- Holds a toy car's spring-loaded driver down (4.8 N) and frees it when either flank is hit.
- Datum: x from the centre plane, y from the nose, z from the ground. The catch slides along y and opens rearward.
- Driver's peg: axis at y = 106.5, entering from above. Barb 2.47 mm in radius with its top at z = 29.6; above it a flat, 1.4 mm behind the axis. Tip cone 25° to the axis.
- Two blades at y = 110.5, from both sides: tips at x = ±11.2, 0.6 mm wide, 38° wedges, moving 3 mm inward.
- Channel: walls x = ±8.15, open from y = 107.9 to 119.1; roof z = 32.0, with a window for the spring at x = ±2.5 from y = 115.1 to 128. Ledges at z = 29.45, outside x = ±6.9, from y = 99.6 to 103.4 and 119.6 to 123.0.
- Coil spring, 3.6 mm inside, 12.5 mm long, seated at y = 128 round a 2.6 mm gap, pushing forward with 2.4 N.
- Stops: front at y = 108.1 (x = ±3.2 to ±5.6), rear at y = 132.5. 100,000 a year.

A blade that moves 3 mm, less 0.2 mm of free play, shifts the catch by 2.8 × tan 38° = 2.2 mm. Its holding edge rests at y = 108.1, 0.2 mm behind the peg's flat, and so covers the barb by 0.9 mm. That leaves over 1 mm for play and bending.

The catch slides on everything it touches, so it is moulded in acetal, as one flat plate 2.2 mm thick. It is a fork astride the peg. Prongs in front and tabs behind guide it over 24 mm, so a push from one side doesn't jam it. Two lugs reach out to x = ±12.5 and carry the 38° ramps.

The narrow waist lets it enter the channel from below, 4 mm to the rear, and slide forward onto the ledges. The spring sits on a 2.2 mm wide tongue. The tongue's end meets the rear stop after 2.6 mm. A bevel of 25° on the holding edge lets the peg's cone push the catch aside.

CAD program (CadQuery, mm):

```python
"""Catch. A fork astride the peg; its prongs and tabs run 20 apart between the housing's walls, roof and ledges."""

import math
import cadquery as cq

PLAY = 0.2  # of moulded running fits
SEAT_Y = 106.5
BARB_Z = 29.6
BARB_CONE = 25
SHANK = 1.4
TRIGGER_Y = 110.5
LOST_MOTION = 0.2
BLADE_TIP, BLADE_LAND, WEDGE = 11.2, 0.6, 38  # the blade's wedge meets the catch in the catch's own plane
CATCH_BOTTOM, CATCH_TOP, CATCH_EDGE = BARB_Z, BARB_Z + 2.2, SEAT_Y + SHANK + PLAY
CATCH_HALF = 8
CATCH_FORK = 5.8
CATCH_WAIST = 6.8
CATCH_FRONT, CATCH_SHOULDER, CATCH_TABS, CATCH_SEAT, CATCH_TAIL = 99.6, 115, (119.4, 123.8), 128, 129.9
SPRINGS = {  # wire, outside diameter, active coils, free length, fitted length
    "catch": (0.4, 4.4, 15, 21.4, 12.5),  # 2.4 N, against 1 N of drag at the barb (2 N dry)
}


def whole(half):
    """An outline from its left half."""
    return [*half, *((-x, y) for x, y in reversed(half))]


CATCH_HEEL = CATCH_SEAT - SPRINGS["catch"][4]

ramp = lambda x: (x, TRIGGER_Y + BLADE_LAND / 2 + (x - BLADE_TIP + LOST_MOTION) * math.tan(math.radians(WEDGE)))
lug, leg = BLADE_TIP + 1.3, CATCH_WAIST - 2
plan = [(CATCH_FORK, CATCH_EDGE), (CATCH_FORK, CATCH_FRONT), (CATCH_HALF, CATCH_FRONT), ramp(CATCH_HALF), ramp(lug), (lug, CATCH_SHOULDER), (CATCH_WAIST, CATCH_SHOULDER),
        (CATCH_WAIST, CATCH_TABS[0]), (CATCH_HALF, CATCH_TABS[0]), (CATCH_HALF, CATCH_TABS[1]), (leg, CATCH_TABS[1]), (leg, CATCH_HEEL), (1.1, CATCH_HEEL), (1.1, CATCH_TAIL)]
land = CATCH_BOTTOM + 0.6
catch = cq.Workplane("XY").workplane(offset=CATCH_BOTTOM).polyline(whole(plan)).close().extrude(CATCH_TOP - CATCH_BOTTOM)

lead = (CATCH_TOP - land) * math.tan(math.radians(BARB_CONE))
lead_in = (
    cq.Workplane("YZ")
    .polyline([(CATCH_EDGE, land), (CATCH_EDGE + lead, CATCH_TOP), (CATCH_EDGE, CATCH_TOP)])
    .close()
    .extrude(3, both=True)
)
catch = catch.cut(lead_in)  # lead-in for the barb

result = catch
```
